A hardened roller, Ø4 x 8, clicks over a notched wheel in a hand switch. Your part carries the roller and takes the push of two springs. Two per switch, 200,000 a year.

Datum: the wheel's axis; the part moves along y. The roller's axis is at y = 7.33 at rest and rises 1.8 mm. The wheel's teeth reach radius 7.1, either side of the roller.

The housing guides it between walls 21.65 apart at the open side and 21.5 at the floor, in a room 8.3 deep. The room ends at y = 13.05 beyond x = ±9.35, and at 14.55 within ±3.8.

The springs stand at x = ±6.5 against the housing at y = 15.2. They are Ø5.4 outside and Ø4 inside, 8.3 long when free, 6.8 N/mm, and solid at about 4.5. Each should push with about 11 N at rest. They must not wander. Light grease.

The springs fix the seat: 11 N needs 1.6 mm of compression, so the fitted length is 6.7 and the seat lies at y = 8.5. At full lift 4.9 mm remains, about 0.4 clear of solid, and each spring gives 23 N.

Acetal suits a part that slides at every turn and has to carry a roller. It is moulded with the parting at mid-thickness, so the draft falls away to both faces and the widest line guides.

The slide is 21.2 wide and 8 thick, with side flats from y = 6.7 to 11. The roller lies in a round seat of Ø4.2. Behind it a column 7.1 wide runs back to y = 12.5, into the housing's deeper bay.

Each spring stands in a pocket 5.9 wide, on a pip of Ø3.8 x 1 that enters its bore with 0.1 mm a side. The web under the springs is 1.8 mm.

The part in OpenSCAD (millimetres):

```openscad
// Detent slide.

$fn = 96;

DRAFT = 0.6;  // degrees, on moulded walls
ROOM = 0.25;  // a side, beside the detent springs
OVERLAP = 0.5;  // of the pips into the slide
WHEEL_T = 8;
ROLLER_D = 4;
ROLLER_SEAT = 4.2;
ROLLER_Y = 7.33;
SLIDE_W = 21.2;
SLIDE_FOOT = 6.7;
SLIDE_SEAT = 8.5;
SLIDE_TOP = 11;
SLIDE_BACK = 12.5;
DETENT_X = 6.5;
DETENT_SEAT = 15.2;
POCKET_R = 0.4;
PIP = [3.8, 1];  // diameter, height; the pips centre the springs
DETENT_SPRING_OUTER = 5.4;

half_t = WHEEL_T / 2;
slope = tan(DRAFT);
eps = 0.01;

// Block from y0 to y1 that narrows from z = 0 up
module drafted_block(w, y0, y1) {
    l = y1 - y0;
    inset = 2 * half_t * slope;
    translate([0, (y0 + y1) / 2, 0])
        linear_extrude(height = half_t, scale = [1 - inset / w, 1 - inset / l])
            square([w, l], center = true);
}

// Round cutter that widens from z = 0 up
module drafted_cutter(r) {
    translate([0, 0, -eps])
        cylinder(h = half_t + 2 * eps,
                 r1 = r - eps * slope,
                 r2 = r + (half_t + eps) * slope);
}

module spring_pocket() {
    x = DETENT_SPRING_OUTER / 2 + ROOM - POCKET_R;
    hull()
        for (sx = [-x, x], y = [POCKET_R, DETENT_SEAT - POCKET_R])
            translate([sx, SLIDE_SEAT + y, 0])
                drafted_cutter(POCKET_R);
}

module half_slide() {
    difference() {
        union() {
            drafted_block(SLIDE_W, SLIDE_FOOT, SLIDE_TOP);
            drafted_block(2 * DETENT_X, SLIDE_SEAT, SLIDE_BACK);
        }
        for (x = [-DETENT_X, DETENT_X])
            translate([x, 0, 0])
                spring_pocket();
        translate([0, ROLLER_Y + ROLLER_D / 2 - ROLLER_SEAT / 2, 0])
            drafted_cutter(ROLLER_SEAT / 2);
    }
}

module slide() {
    half_slide();
    mirror([0, 0, 1])
        half_slide();
    for (x = [-DETENT_X, DETENT_X])
        translate([x, SLIDE_SEAT - OVERLAP, 0])
            rotate([-90, 0, 0])
                cylinder(h = OVERLAP + PIP[1], d = PIP[0]);
}

slide();
```
